In a small robot arm, this link tilts at the forearm's end and carries the servo that rolls the gripper. Datum: the tilt axis, along y; the roll axis runs forward from its middle.

- Tilt discs: faces at y = ±24.2, driven at +24.2. Four pilots in each, on a 15 mm circle at quarter turns from the wedge's middle line, for 2 mm screws there and 2.3 mm on the other side. Each has a wedge 0.8 mm high, 8 mm wide at the axis, its flanks opening at 5° toward the rear.
- The forearm's end sweeps 17.2 mm about the tilt axis.
- Roll servo: shaft on the roll axis, pointing forward. Case 24.5 × 13.4 mm, 14.8 mm deep behind its ears. Ear holes at y = 20.65 and −9.35. It goes in from the front, with its lead.
- A 2 mm cover closes the rear of the servo's space. It snaps into both ears, with a barb on each side, 6.2 mm wide, that reaches 0.4 mm into the ear.
- Load: 0.3 N m at stall; 0.07 N m of tipping on the servo's ears.
- 5,000 a year.

The part is a fork behind and a box in front, moulded as one in ABS. The core draws out to the rear, between the ears and along the wedge grooves, so the grooves open to the ears' tips and the link pushes straight onto its discs.

The box begins 20.5 mm from the tilt axis. With the 2 mm cover on, 18.5 mm stays free for the forearm's 17.2. The front face lies at 41 mm, which leaves 5.7 mm behind the servo's case for its lead.

The servo's ears rest on that front face. Its window is 26 mm long, 1.5 mm more than the case, so that the lead can follow the case through. That brings the window close to the ear holes, so the screws are only 2 mm thick, which leaves 1 mm of wall beside them. Pads behind the face double their depth. Tipping loads the two screws with 0.07 / 0.00575 = 12 N together.

The model, in build123d:

```python
"""Wrist holder. The pitch axis is Y; the roll axis is -X."""

import math
from build123d import *

WALL = 2
DRAFT = 0.5
EDGE_R, ROOT_R, LEAD_IN, SEAM_DEPTH = 0.6, 0.5, 0.3, 0.15
SMALL_L = 24.5
SMALL_W = 13.4
SMALL_AX = 6.6
SMALL_PITCH = 30
SMALL_MID = SMALL_AX - SMALL_L / 2
SMALL_HOLES = [SMALL_MID - SMALL_PITCH / 2, SMALL_MID + SMALL_PITCH / 2]
SERVO_PLAY = 0.3
LEAD_ROOM = 1.5  # more length in a closed window, which passes a servo with its lead
EYE_HOLE, EYE_PCD = 8, 15
DRIVE_SCREW, PIVOT_SCREW, SCREW_PLAY = 2, 2.3, 0.2
DISC_D = 21
KEY_H = 0.8
KEY_TAPER = 5
SMALL_PILOT = 1.6
LINK_W = 20
LEG_T = 2.2
TOP_FORK = 24.2
WRIST_L, WRIST_BOX_X, WRIST_R, SEAM_W = 41, 20.5, 2, 0.5
WRIST_HOLE = 4.4
WRIST_HOLE_X = 12.5
WRIST_HOLE_Z = 5.2
SNAP_W = 6.5
EAR_PAD_D = 5.2


def lean(depth, angle=DRAFT):
    """How far a drafted face leans over that depth."""
    return depth * math.tan(math.radians(angle))


def side(y):
    """The plane square to Y at y; a sketch on it reads (x, z), and its normal is -Y."""
    return Plane.XZ.offset(-y)


def tub(length, width, radius, depth, plane=Plane.XY, blend=0):
    """A drafted block of that size on the plane, which widens as it rises from it; blend rounds its floor's edges."""
    grow = lean(depth)
    with BuildPart(mode=Mode.PRIVATE) as block:
        with BuildSketch(plane.offset(depth)):
            RectangleRounded(length + 2 * grow, width + 2 * grow, radius + grow)
        extrude(amount=-depth, taper=DRAFT)
        if blend:
            fillet(block.faces().sort_by(Axis(plane.origin, plane.z_dir))[0].edges(), blend)
    return block.part


def eye(screw, start=0):
    """The holes of a link's eye: one for the centre screw, four for horn screws of that size."""
    with BuildSketch(mode=Mode.PRIVATE) as holes:
        Circle(EYE_HOLE / 2)
        with PolarLocations(EYE_PCD / 2, 4, start):
            Circle((screw + SCREW_PLAY) / 2)
    return holes.sketch


def key(play=0, angle=0, reach=LINK_W):
    """A disc's key, or the groove for it: round about the axis like the eye, and widening outward at that angle."""
    r, flank = (EYE_HOLE - play) / 2, math.radians(KEY_TAPER)
    root = (-r * math.sin(flank), r * math.cos(flank))
    mouth = (reach, root[1] + lean(reach - root[0], KEY_TAPER))
    with BuildSketch(mode=Mode.PRIVATE) as wedge:
        with BuildLine():
            Polyline((root[0], -root[1]), (mouth[0], -mouth[1]), mouth, root)
            ThreePointArc(root, (-r, 0), (root[0], -root[1]))
        make_face()
    return wedge.sketch.rotate(Axis.Z, angle)


def groove(at, outward, toward):
    """The open groove for a key, in the link's face at that place; its floor has draft toward its mouth."""
    outline = key()
    with BuildPart(mode=Mode.PRIVATE) as slot:
        with BuildSketch(Plane.XY.offset(-1)):
            add(outline)
        extrude(amount=WALL + 1)
        split(bisect_by=Plane((-EYE_HOLE / 2, 0, KEY_H), z_dir=(-lean(1), 0, 1)), keep=Keep.BOTTOM)
    return Plane(at, x_dir=toward, z_dir=outward) * slot.part


WRIST_OUT = TOP_FORK + LEG_T
ALONG_WRIST = Plane.YZ.offset(WALL - WRIST_L)  # the inside of the front wall
WRIST_IN = TOP_FORK - lean(WRIST_L - WALL - DISC_D / 2) - 0.02  # half the room's width there


def wrist_holes(way):
    """Eye, lightening holes and snap window of the near (-1) or the far, driven (1) ear; read on side()."""
    with BuildSketch(mode=Mode.PRIVATE) as holes:
        add(eye(DRIVE_SCREW if way > 0 else PIVOT_SCREW))
        with Locations((-WRIST_HOLE_X, WRIST_HOLE_Z), (-WRIST_HOLE_X, -WRIST_HOLE_Z)):
            Circle(WRIST_HOLE / 2)
        with Locations((1.1 - WRIST_BOX_X, 0)):
            Rectangle(WALL + 0.2, SNAP_W)
    return holes.sketch


def wrist_rooms():
    """The servo's room, and the gap between the ears."""
    deep = WRIST_L - WRIST_BOX_X - WALL
    return [tub(2 * WRIST_IN, LINK_W - 2 * WALL - 2 * lean(WRIST_L), 0.8, deep, ALONG_WRIST, ROOT_R),
            tub(2 * (WRIST_IN + lean(deep)), 2 * LINK_W, 0.5, WRIST_BOX_X + LINK_W, ALONG_WRIST.offset(deep))]


def wrist_grooves():
    """The grooves for the two discs' keys, open to the ears' tips."""
    return [groove((0, way * TOP_FORK, 0), (0, way, 0), (1, 0, 0)) for way in (-1, 1)]


holes, rooms, grooves = {way: wrist_holes(way) for way in (-1, 1)}, wrist_rooms(), wrist_grooves()
root = LINK_W / 2 - lean(WRIST_BOX_X)
with BuildPart() as ears:
    with BuildSketch(Plane.XZ):
        with BuildLine():
            Polyline((0, LINK_W / 2), (-WRIST_BOX_X, root), (-WRIST_BOX_X, -root), (0, -LINK_W / 2))
            ThreePointArc((0, -LINK_W / 2), (LINK_W / 2, 0), (0, LINK_W / 2))
        make_face()
    extrude(amount=WRIST_OUT, both=True)
    fillet([e for e in ears.edges() if abs(e.center().Y) > 1 and e.center().X > 1 - WRIST_BOX_X], EDGE_R)
with BuildPart() as holder:
    for x in (WRIST_BOX_X, WRIST_L):
        with BuildSketch(Plane.YZ.offset(-x)):
            RectangleRounded(2 * WRIST_OUT, LINK_W - 2 * lean(x), WRIST_R)
    loft(ruled=True)
    fillet(holder.faces().sort_by(Axis.X)[0].edges(), WRIST_R - 0.2)
    add(ears.part)
    with BuildSketch(side(SEAM_DEPTH - WRIST_OUT)):  # the seam across the near side
        with Locations((SEAM_W / 2 - WRIST_BOX_X, 0)):
            Rectangle(SEAM_W, LINK_W)
    extrude(amount=WALL, mode=Mode.SUBTRACT)
    add(rooms, mode=Mode.SUBTRACT)
    chamfer([e for e in holder.edges() if e.center().X > LINK_W / 4 and abs(abs(e.center().Y) - TOP_FORK) < 0.3], LEAD_IN)
    with BuildSketch(ALONG_WRIST):  # pads for the servo's screws
        with Locations(*[(-y, 0) for y in SMALL_HOLES]):
            Circle(EAR_PAD_D / 2)
        with Locations((-SMALL_HOLES[0], 0)):
            Rectangle(EAR_PAD_D - 1, EAR_PAD_D / 2, align=(Align.MIN, Align.CENTER))
    extrude(amount=WALL)
    with BuildSketch(Plane.YZ.offset(-WRIST_L)):
        with Locations((-SMALL_MID, 0)):
            Rectangle(SMALL_L + LEAD_ROOM, SMALL_W + SERVO_PLAY)
        with Locations(*[(-y, 0) for y in SMALL_HOLES]):
            Circle(SMALL_PILOT / 2)
    extrude(amount=2 * WALL, mode=Mode.SUBTRACT)
    nose = holder.faces().filter_by(Plane.YZ).sort_by(Axis.X)[0]
    chamfer(nose.inner_wires().sort_by(SortBy.LENGTH)[-1].edges(), LEAD_IN)
    for way in holes:
        with BuildSketch(side(way * (WRIST_IN - 0.5))):
            add(holes[way])
        extrude(amount=-way * 2 * WALL, mode=Mode.SUBTRACT)
    add(grooves, mode=Mode.SUBTRACT)

result = holder.part
```
